- Job: the top of a painting robot's welded pedestal; the robot's base bolts onto it.
- Datum: the robot's turning axis, x forward, on the upper face.
- Below: a 200 mm square steel column centred at x = -26, y = 0, with a 12 mm rib at the middle of each side, reaching 74 mm out.
- Above: four flat feet, covering x = -228 to -112 and 52 to 153, |y| = 112 to 185. Their M12 bolts stand at x = -205 and 135, y = ±170, and reach 16 mm below the feet.
- Two cable plates, x = -228 to -142, |y| = 12 to 104, must come down past it with their cables attached.
- Worst load: 4.4 kN m tipping moment, in any direction, if the arm overruns.
- Paint booth, solvent wipes. 400 a year.

The feet must sit flat and hold a tipping moment, while two cable plates drop out at the back. I laser-cut the plate from 16 mm S235, which welds readily to the column, and mill it to 15 mm afterwards. It is 420 mm square and centred on the column.

Tipping over a corner puts 4,400 / 0.48 = 9.2 kN on one bolt. The M12 threads run right through, so 15 mm gives 1.25 diameters of thread without nuts. They are drilled and tapped in a jig after welding, since weld heat would move them. The same heat bows the plate, by some tenths of a millimetre at its corners: left so, the feet would not sit flat, and the bolts would strain the base. Before drilling, the whole upper face is therefore milled to one plane, taking off 1 mm at most. Milling only under the feet would leave steps where solvent stands.

Two notches open to the rear edge and clear the cable plates by 3 to 4 mm. The 18 mm tongue left between them sits over the 12 mm rear rib. That leaves 3 mm a side, too little for the pedestal's 6 mm fillet welds, which would also reach the cable plates' path. I have therefore asked the rib's designer to bevel its upper edge by 5 mm on both sides, and to keep its weld within the tongue. The notches stop 12 mm behind the column, which leaves room for its weld. The outer edges are broken by 0.3 mm after the milling, and a 30 mm hole opens into the column. It lets hot air out during welding. Left open, it would let solvent and its vapour, which is heavier than air, gather in the closed column, so it is shut with a steel push-in plug, its head no more than 3 mm high, once the pedestal is painted. The plug is bedded in solvent-resistant sealant, since a laser-cut hole is too rough to seal by itself.

The model, in build123d:

```python
"""Top plate."""

import math
from collections import namedtuple
from build123d import *

def up(z):
    return Pos(0, 0, z)


def grid(xs, ys):
    return [(x, y) for x in xs for y in ys]


def oblong(x0, x1, y0, y1, r=0):
    return [(x0, y0, r), (x1, y0, r), (x1, y1, r), (x0, y1, r)]


Bolts = namedtuple("Bolts", "at points size length grip")
EDGE_BREAK = 0.3
PITCH = {3: 0.5, 4: 0.7, 5: 0.8, 6: 1, 8: 1.25, 10: 1.5, 12: 1.75}
PEDESTAL_X = -26
TOP_PLATE, TOP_THICK = oblong(PEDESTAL_X - 210, PEDESTAL_X + 210, -210, 210, 3), 15  # cut from 16 mm; the upper face is milled after welding
ENTRY_NOTCHES = [oblong(-250, -138, y0, y1, 12) for y0, y1 in ((-108, -9), (9, 108))]  # the entry plates come out through these
VENT = 30  # plugged once the pedestal is painted
FOOT_HEIGHT = 22
FOOT_WASHER = (12.4, 24, 2)
FOOT_BOLTS = Bolts(Pos(), grid((-205, 135), (-170, 170)), 12, 40, FOOT_HEIGHT + FOOT_WASHER[2])
CUT = Mode.SUBTRACT


def corners(points):
    """Each corner of an outline with its radius and the directions in and out."""
    spots = [Vector(p[0], p[1]) for p in points]
    for k, p in enumerate(points):
        here = spots[k]
        yield here, (p[2] if len(p) > 2 else 0), (here - spots[k - 1]).normalized(), (spots[(k + 1) % len(spots)] - here).normalized()


def outline(points):
    """The sketch of an outline, with its corners rounded."""
    arcs = []
    for here, r, come, go in corners(points):
        half = math.acos(max(-1, min(1, come.dot(go)))) / 2
        middle = here + (go - come).normalized() * (r / math.cos(half) - r) if r else None
        arcs.append((here - come * r * math.tan(half), middle, here + go * r * math.tan(half)))
    edges = []
    for (start, middle, end), (following, _, _) in zip(arcs, arcs[1:] + arcs[:1]):
        if middle is not None:
            edges.append(Edge.make_three_point_arc(start, middle, end))
        if (following - end).length > 1e-6:
            edges.append(Edge.make_line(end, following))
    return Face(Wire(edges))


def pad(at, points, z0, z1, mode=Mode.ADD):
    extrude(at * up(z0) * outline(points), z1 - z0, dir=Plane(at).z_dir, mode=mode)


def rods(at, points, d, z0, z1, mode=Mode.ADD):
    add([at * Pos(x, y, z0) * Solid.make_cylinder(d / 2, z1 - z0) for x, y in points], mode=mode)


def tap_depths(bolts):
    """How deep the thread and its drilled hole go."""
    thread = math.ceil(bolts.length - bolts.grip + 1.5 * PITCH[bolts.size])
    return thread, thread + 2 * PITCH[bolts.size]


def tapped(bolts, through=0):
    r, core = bolts.size / 2, (bolts.size - PITCH[bolts.size]) / 2
    thread, hole = tap_depths(bolts)
    profile = [(0, -through), (r, -through)] if through else [(0, -hole - 0.36 * core), (core, -hole), (core, -thread), (r, -thread)]
    tool = Solid.revolve(Rot(90, 0, 0) * outline(profile + [(r, 0), (0, 0)]), 360, Axis.Z)
    add([bolts.at * Pos(x, y) * tool for x, y in bolts.points], mode=CUT)


def broken_rims(part):
    """Breaks the outline of a plate on both sides."""
    chamfer([edge for side in part.faces().filter_by(Plane.XY) for edge in side.outer_wire().edges()], EDGE_BREAK)


with BuildPart() as part:
    pad(Pos(), TOP_PLATE, -TOP_THICK, 0)
    rods(Pos(), [(PEDESTAL_X, 0)], VENT, -TOP_THICK, 0, CUT)
    for notch in ENTRY_NOTCHES:
        pad(Pos(), notch, -TOP_THICK, 0, CUT)
    broken_rims(part)
    tapped(FOOT_BOLTS, TOP_THICK)

result = part.part
```
